- Carries the wet cloth under the rear water tank of a robot vacuum, floats on the floor and comes off by hand for dry work.
- Datum: floor between the drive wheels; y forward, z up.
- Cloth: felt 2.5 thick, 188 wide, lying on the floor; its front edge is turned up 20° ahead of y -100. Two hook tapes, 40 x 16 x 0.8, hold it.
- Tank: underside at z 22, outside radius 160. Drip tubes 6.2 across at (±60, -116) reach down to z 10.5. Round each sits a spring of 9 mm diameter, 7 long as fitted; the two push down with 3 N together.
- Tank lugs: outer faces at x ±81, y -112 to -104, with a 0.9 bead at z 16 whose upper side slopes at 40° to the vertical.
- Chassis ahead: underside at z 10, skids ending at y -77. Shell beside the tank: lower edge at z 20.
- Motion: 1.5 up, 0.8 down.
- 60,000 a year.

The cloth is 2.5 mm thick, so the plate's flat starts at z 2.5. It is 2 mm thick and reaches a radius of 142 mm. From there a wall slopes out to the tank's outside, and its rim at z 20.5 leaves the 1.5 mm of lift.

Two cups with 6.7 mm bores slide on the 6.2 mm drip tubes. They guide the plate, lead the drops to the cloth and carry the springs on their rims at z 15.

Ahead of the flat, a 192 mm wide nose covers the cloth's upturned edge, so a threshold can't peel it back. The nose's top lies at z 8.3 and still clears the chassis by 0.2 mm when lifted.

Two hooks, 8 mm wide, catch the tank's beads by 0.7 mm. The 40° slope lets a pull release them, at an estimated 9 N each. Windows below the hooks let the mould reach under their barbs, so ABS comes from a plain two-plate mould. Shallow recesses place the tapes.

CAD program (CadQuery, mm):

```python
"""Mop plate."""

import math
import cadquery as cq


def sin(angle):
    return math.sin(math.radians(angle))


def cos(angle):
    return math.cos(math.radians(angle))


def tan(angle):
    return math.tan(math.radians(angle))


def polar(radius, angle, about=(0, 0)):
    return about[0] + radius * cos(angle), about[1] + radius * sin(angle)


def both(*spots):
    """Each spot and its twin on the left side."""
    return [(side * x, y) for x, y in spots for side in SIDES]


SIDES = (1, -1)  # right, left
THIN = 1.6
DRAFT = 0.6
R = 160
SKIRT = 20
FLOOR = 10
SKID_Y = (-55, -77)
SKID_Z = 6.4
TANK_HALF = 121
TANK_Y = -100.6
TANK_Z = (22, 68.2)
WICKS = both((60, -116))
WICK_D = 3
MOP_Z, MOP_R, MOP_EDGE, MOP_LIFT, MOP_DROP, TAPE_T, TAPES = 2.5, 142, 18, 1.5, 0.8, 0.8, both((28, -118))
MOP_TOP, MOP_NOSE = TANK_Z[0] - MOP_LIFT, (SKID_Y[1] - 1, SKID_Z + 1)
CUP_TOP = 15
MOP_OD = 9
CATCH_X, CATCH_Y, CATCH_Z, CATCH_BEAD, CATCH_RAMP = 81, (-112, -104), 16.2, 0.9, 40
CLOTH_T, CLOTH_HALF, CLOTH_BEND, CLOTH_RISE, CLOTH_RUN = MOP_Z, 94, 10, 20, 9


def block(x0, x1, y0, y1, z0, z1):
    """An upright box between two corners."""
    return cq.Workplane("XY").box(x1 - x0, y1 - y0, z1 - z0, centered=False).translate((x0, y0, z0))


def catch_ramp(x):
    """A point on the ramp of the bead that keeps the mop plate; x counts from the lug's face."""
    return CATCH_X + x, CATCH_Z + (CATCH_BEAD - x) / tan(CATCH_RAMP)


def cloth_line(under=0, more=0):
    """The knee and the end of the cloth's upturned front, so far under the plate."""
    lead = (CLOTH_BEND + under) * tan(CLOTH_RISE / 2)
    knee = (TANK_Y + lead, MOP_Z - under)
    return knee, polar(lead + CLOTH_RUN + more, CLOTH_RISE, knee)


def mop_nose():
    """The underside of the mop plate's nose, which covers the cloth's edge and rides over thresholds."""
    return *cloth_line(0, 0.3), cloth_line(CLOTH_T - 0.1, 0.3)[1], MOP_NOSE


floor, roof, back = MOP_Z + 2, FLOOR - MOP_LIFT - 0.2, CATCH_X + CATCH_BEAD + 0.15

plate = (
    cq.Workplane("XZ")
    .polyline([(0, MOP_Z), (MOP_R, MOP_Z), (R - 0.1, MOP_EDGE), (R, MOP_TOP), (R - 2, MOP_TOP), (R - 2.1, MOP_EDGE + 1), (MOP_R - 0.7, floor), (0, floor)])
    .close()
    .revolve(360, (0, 0, 0), (0, 1, 0))
    .intersect(block(-170, 170, -170, TANK_Y, MOP_Z, MOP_TOP))
)
ends = block(TANK_HALF - 0.5, 170, -120, -90, SKIRT - 0.3 - MOP_LIFT, MOP_TOP)
plate = plate.cut(ends).cut(ends.mirror("YZ"))  # its ends pass under the shell

# nose, cups that lead the drops to the cloth and carry the springs, and two hooks
knee, *underside = mop_nose()
nose = (
    cq.Workplane("YZ")
    .workplane(offset=-CLOTH_HALF - 2)
    .moveTo(TANK_Y - 1, MOP_Z)
    .lineTo(TANK_Y, MOP_Z)
    .tangentArcPoint(polar(knee[0] - TANK_Y, CLOTH_RISE, knee), relative=False)
    .polyline(
        [*underside, (MOP_NOSE[0], roof), (TANK_Y + (roof - floor) / tan(CLOTH_RISE), roof), (TANK_Y, floor), (TANK_Y - 1, floor)],
        includeCurrent=True,
    )
    .close()
    .extrude(2 * (CLOTH_HALF + 2))
)
cups = cq.Workplane("XY").workplane(offset=floor).pushPoints(WICKS).circle(MOP_OD / 2 + 0.7).extrude(CUP_TOP - floor, taper=DRAFT)
cores = (
    cq.Workplane("XY")
    .workplane(offset=CUP_TOP)
    .pushPoints(WICKS)
    .circle((WICK_D + 2 * THIN + 0.5) / 2)
    .extrude(MOP_Z - CUP_TOP, taper=DRAFT)
)
plate = plate.union(nose).union(cups).cut(cores)

window = block(CATCH_X - 2, CATCH_X + CATCH_BEAD + 0.3, *CATCH_Y, MOP_Z, floor)
plate = plate.cut(window).cut(window.mirror("YZ"))

root, tip = [(x, z + MOP_DROP) for x, z in (catch_ramp(CATCH_BEAD + 0.15), catch_ramp(0.2))]
hook_sides = (
    cq.Workplane("XY")
    .workplane(offset=floor)
    .center(0, sum(CATCH_Y) / 2)
    .rect(340, CATCH_Y[1] - CATCH_Y[0])
    .extrude(MOP_TOP - floor, taper=DRAFT)
)
hook = (
    cq.Workplane("XZ", origin=(0, CATCH_Y[1] + 1, 0))
    .polyline([(back + 0.15, floor), root, tip, (tip[0], tip[1] + 0.4), (back + 0.2, MOP_TOP - 0.2), (back + 1.45, MOP_TOP - 0.2), (back + 1.65, floor)])
    .close()
    .extrude(CATCH_Y[1] - CATCH_Y[0] + 2)
    .intersect(hook_sides)
)  # each pulls off with about 9 N
plate = plate.union(hook).union(hook.mirror("YZ"))

tapes = cq.Workplane("XY").workplane(offset=MOP_Z).pushPoints(TAPES).rect(40.6, 16.6).extrude(TAPE_T - 0.3)
plate = plate.cut(tapes)

result = plate
```
